- Pulls a fireplace's glass frame on to its gasket; a service tool frees it.
- Datum: rear face of a fixed plate, with the bar's mid-plane. "Ahead" is toward the room.
- The plate is 1.9 mm thick, with a slot 16.8 x 2.7 mm for the bar.
- Behind it: a spring, 17.6 mm inside, 65 mm long when fitted, then a loose 1.9 mm seat that a 3 mm cross pin in the bar must hold.
- The frame's edge is 4 mm below the mid-plane; its front is 122 mm ahead. Two hooks, 40 mm wide at 90 mm pitch, have front faces 111 mm ahead. They rise 7 mm, then lean 3.5 mm forward, ending 11.4 mm above the edge.
- The tool's tip is 9 x 1.9 mm.
- Force: 84 N latched, 95 N at release, 134 N when a delayed ignition throws it 27 mm forward. A mesh stands 178 mm ahead.
- The frame must latch without the bar being held up.
- Hot; 7,200 a year.

Spring, hooks and tool all act on one flat bar of stainless 430, 1.9 mm thick, laser cut and bent.

The tail is 16 mm wide, to pass slot and spring. At the front the bar widens to 165 mm round a window of 136 x 8.2 mm, which drops over both hooks. That length allows the 1.2 mm hook, a 6 mm pull to clear the leaning tips, and 1 mm to spare. Swinging the bar 6 degrees then lifts it 12 mm, over the hooks.

The rail ahead of the window is 7 mm deep at its weakest. At 134 N it sees 67 N x 30 mm / 15.5 mm³ = 130 MPa. The tool's 95 N is worse, as it pulls at the middle: 47.5 N x 55 mm / 15.5 mm³ = 169 MPa. Cold 430 yields at 205 MPa or more, so the rail bears the tool, which is for a cold fireplace only. At 300 C, as hot as the firebox roof, about four fifths of that is left, or 164 MPa, so it bears the throw hot too.

A tongue carries a 24 x 8 mm eye for the tool, ahead of the frame where it can be seen. Beside it two ramps rise at 40 degrees, so the incoming hooks lift the bar.

A 32 mm shoulder stops the unhooked bar after 8 mm.

The model, in FreeCAD:

```python
"""Latch bar."""

import math

import FreeCAD as App
import Part
from FreeCAD import Vector

SHEET = 1.21
PLATE = 1.9
FIRE_FRONT = 64
PANE_T = 5
SEAL_T = 2.5
BULB_FITTED = 6.5
FRAME_DEPTH = PANE_T + 2 * (SHEET + SEAL_T)
FRAME_Y = FIRE_FRONT - SHEET - BULB_FITTED + SEAL_T + SHEET - FRAME_DEPTH
HOOK_PITCH = 90
HOOK_W = 40
LATCH_Y = 170
LATCH_W = 165
LATCH_TAIL = 16
LATCH_PULL = 6
LATCH_RETURN = 8
LATCH_RAILS, LATCH_TONGUE, LATCH_EYE, RAMP_L, RAMP_SLOPE = (10, 28), (40, 32), (24, 8), 20, 40
SPRING_FITTED = 65
PIN_D = 3

hook, pin = FRAME_Y + FRAME_DEPTH - SHEET - LATCH_Y, SPRING_FITTED + PLATE + PIN_D / 2
foot, ramp_w = (hook - LATCH_RAILS[0], -PLATE / 2), (LATCH_W - LATCH_TONGUE[0]) / 2 - 3


def bar(width, length, y):
    """Flat bar of plate that runs from y towards +y, centred on x."""
    return Part.makeBox(width, length, PLATE, Vector(-width / 2, y, -PLATE / 2))


def bend(radius, angle):
    """Point on the bend at the foot of a ramp, at an angle from the flat; the inside radius is PLATE."""
    a = math.radians(angle)
    y = foot[0] + 2 * PLATE * math.tan(math.radians(RAMP_SLOPE / 2))
    return Vector(0, y - radius * math.sin(a), foot[1] + 2 * PLATE - radius * math.cos(a))


tongue = bar(*LATCH_TONGUE, hook - LATCH_TONGUE[1])
tongue = tongue.makeFillet(5, [e for e in tongue.Edges if abs(e.tangentAt(e.FirstParameter).z) > 0.9])
plate = bar(LATCH_W, sum(LATCH_RAILS) - 3, foot[0] + 3).multiFuse([
    tongue,
    bar(2 * LATCH_TAIL, -hook - PLATE - LATCH_RETURN, hook),  # its shoulder stops it when it is off the hooks
    bar(LATCH_TAIL, pin + 6 - hook, hook),
])
plate = plate.cut(bar(HOOK_PITCH + HOOK_W + 6, SHEET + LATCH_PULL + 1, hook))

# eye for the latch tool, ahead of the glass frame when latched
r = LATCH_EYE[1] / 2
x = LATCH_EYE[0] / 2 - r
eye = Part.Wire([
    Part.LineSegment(Vector(-x, -r, 0), Vector(x, -r, 0)).toShape(),
    Part.Arc(Vector(x, -r, 0), Vector(x + r, 0, 0), Vector(x, r, 0)).toShape(),
    Part.LineSegment(Vector(x, r, 0), Vector(-x, r, 0)).toShape(),
    Part.Arc(Vector(-x, r, 0), Vector(-x - r, 0, 0), Vector(-x, -r, 0)).toShape(),
])
eye.translate(Vector(0, hook - LATCH_TONGUE[1] + 10, -PLATE))
eye = Part.Face(eye).extrude(Vector(0, 0, 2 * PLATE))
pin_hole = Part.makeCylinder(PIN_D / 2, 2 * PLATE, Vector(0, pin, -PLATE))
plate = plate.cut(eye).cut(pin_hole)

# ramps ride up the hooks as the glass goes in
slope = math.radians(RAMP_SLOPE)
tip = Vector(0, foot[0] - RAMP_L * math.cos(slope), foot[1] + RAMP_L * math.sin(slope))
tip_top = tip + Vector(0, PLATE * math.sin(slope), PLATE * math.cos(slope))
end = Vector(0, foot[0] + 4, foot[1])
end_top = end + Vector(0, 0, PLATE)
profile = Part.Wire([
    Part.LineSegment(tip, bend(2 * PLATE, RAMP_SLOPE)).toShape(),
    Part.Arc(bend(2 * PLATE, RAMP_SLOPE), bend(2 * PLATE, RAMP_SLOPE / 2), bend(2 * PLATE, 0)).toShape(),
    Part.LineSegment(bend(2 * PLATE, 0), end).toShape(),
    Part.LineSegment(end, end_top).toShape(),
    Part.LineSegment(end_top, bend(PLATE, 0)).toShape(),
    Part.Arc(bend(PLATE, 0), bend(PLATE, RAMP_SLOPE / 2), bend(PLATE, RAMP_SLOPE)).toShape(),
    Part.LineSegment(bend(PLATE, RAMP_SLOPE), tip_top).toShape(),
    Part.LineSegment(tip_top, tip).toShape(),
])
ramp = Part.Face(profile).extrude(Vector(ramp_w, 0, 0))
ramps = [ramp.translated(Vector(left, 0, 0)) for left in (-LATCH_W / 2, LATCH_W / 2 - ramp_w)]

result = plate.multiFuse(ramps).removeSplitter()
Part.show(result)
```
